Twenty thin radiator panels stand in a row and must keep their spacing and not drum. This piece ties their edges together; three go on each side of the bank.

Datum: the first panel's centre plane. Panels follow every 45 mm, the last at 855. At the edge each is a flat rim 2.4 mm thick, with a half-round notch of 8.2 mm diameter centred on the edge line. The piece lies in the notches and must be held at every crossing.

It may stand up to 40 mm outside the edge line, 20 mm in front of the first panel and 35 mm behind the last. Loads are light: handling knocks and vibration at twice mains frequency. It works outdoors. We use 12,000 a year.

Stock 8 mm round bar in S235 drops into the 8.2 notches and welds to the rims without preparation. It is straightened, cropped and upset at both ends, which suits 12,000 a year and leaves no chips.

Each end becomes a flat knob, 14 in diameter and 6 long. The front knob cannot pass the notch, so it rests against the first panel's rim and sets the rod's position before welding. The rod is 885 long overall, and its rear knob stands 15.6 clear of the last rim. Small errors in the bank's length therefore never stop the rod from seating.

The knobs reach 7 outside the edge line, the price of having a stop that needs no extra piece.

The model, in OpenSCAD:

```openscad
// Bracing rod, along Z, with +Z toward the last panel.
// The origin is at mid-length, 435.3 behind the first panel's centre plane.

$fn = 96;

panel_count = 20;
panel_pitch = 45;
bank_l = (panel_count - 1) * panel_pitch;
rod_d = 8;
rod_l = bank_l + 30;
knob_d = 14;
knob_l = 6;

union() {
    cylinder(d = rod_d, h = rod_l, center = true);
    for (side = [-1, 1])
        translate([0, 0, side * (rod_l - knob_l) / 2])
            cylinder(d = knob_d, h = knob_l, center = true);
}
```
